Folding scissors in a pocket tool must reopen by themselves after each cut. Design the spring, 100,000 a year.

Datum: the pivot on which the whole scissors fold out, x toward their points. The moving blade turns on a rivet at (49.7, -1), and its lever runs back from there toward the datum. You push the lever's lower edge toward +y. Stowed, that edge is at (38.4, -1.3), 11.3 mm from the rivet. From there it rises 7.8° to where the points begin to cross, and 15° more to fully open. Friction is 11 to 19 N mm, so give about 30 N mm at the crossing and still push at the end.

The room is a recess in the fixed blade, 1.2 mm deep, from x = 9.2 to 41.6 and from y = -7.6 up to the lever. Its 0.8 mm floor can take a small pin. The spring stays compressed for months in the pocket, often damp.

A flat recess 32 mm long suits a hairpin of wire. Its two long legs share the bending, so the force falls slowly as the lever rises.

The wire is 1 mm spring-hard 301 stainless, which fits the 1.2 mm depth and resists damp. It starts in an eye round a rivet at (39, -5), runs 27 mm back to a loop at (11.8, -5.1), and returns 27 mm to end under the lever's edge. This gives about 0.53 N/mm. From 2.7 N at the crossing (30 N mm over 11.3 mm) it falls to about 1.1 N fully open, or 13 N mm, which beats the low end of the friction but not the high end, so the last of the opening must be tested.

Stowed, the force is about 3.5 N. In the loop that makes 3.5 x 28.7 = 100 N mm, some 1.0 GPa nominal and about 1.25 GPa on the inside of the curve. This is close to what the wire bears for good, so the first lot should be cycled.

Eye and loop have inside radii of 1.5 mm, 1.5 times the wire, so that it bends without cracking. The wire is bent further open than it sits.

The model, in OpenSCAD:

```openscad
// Scissor spring.

$fn = 96;

eps = 0.01;

function polar(r, angle, about = [0, 0]) = about + r * [cos(angle), sin(angle)];
function turned(point, angle) = polar(norm(point), atan2(point[1], point[0]) + angle);

SCISSOR_PIVOT = [49.7, -1];
LEVER_OUT = 7.8;
SEAT_Y = -0.3;  // the lever's edge, on which the spring bears
WIRE_D = 1;
EYE = [39, -5];
EYE_R = 2;
EYE_TURN = 280;
LOOP = [11.8, -5.1];
LOOP_R = 2;
WIRE_DROP = asin((EYE_R + LOOP_R) / norm(EYE - LOOP)) + atan2(EYE[1] - LOOP[1], EYE[0] - LOOP[0]);
WIRE_TOUCH = SCISSOR_PIVOT + turned([-11.3, SEAT_Y], -LEVER_OUT);
WIRE_ARM = sqrt(pow(norm(WIRE_TOUCH - LOOP), 2) - pow(LOOP_R + WIRE_D / 2, 2));
WIRE_RISE = atan2(WIRE_TOUCH[1] - LOOP[1], WIRE_TOUCH[0] - LOOP[0]) - atan2(LOOP_R + WIRE_D / 2, WIRE_ARM);

eye_angle = 90 + WIRE_DROP - EYE_TURN;
eye_end = polar(EYE_R, 90 + WIRE_DROP, EYE);
loop_start = polar(LOOP_R, WIRE_DROP - 90, LOOP);
loop_end = polar(LOOP_R, WIRE_RISE - 270, LOOP);

module bent_wire(centre, r, start, turn) {
    translate(centre)
        rotate(start)
            rotate_extrude(angle = turn)
                translate([r, 0])
                    circle(d = WIRE_D);
}

// runs from a point along an angle, lengthened by before and after
module straight_wire(from, angle, length, before = 0, after = 0) {
    translate(from)
        rotate([0, 90, angle])
            translate([0, 0, -before])
                cylinder(d = WIRE_D, h = length + before + after);
}

module spring() {
    union() {
        bent_wire(EYE, EYE_R, eye_angle, EYE_TURN);
        straight_wire(loop_start, WIRE_DROP, norm(eye_end - loop_start), before = eps, after = eps);
        bent_wire(LOOP, LOOP_R, WIRE_RISE - 270, 180 + WIRE_DROP - WIRE_RISE);
        straight_wire(loop_end, WIRE_RISE, WIRE_ARM, before = eps);
    }
}

spring();
```
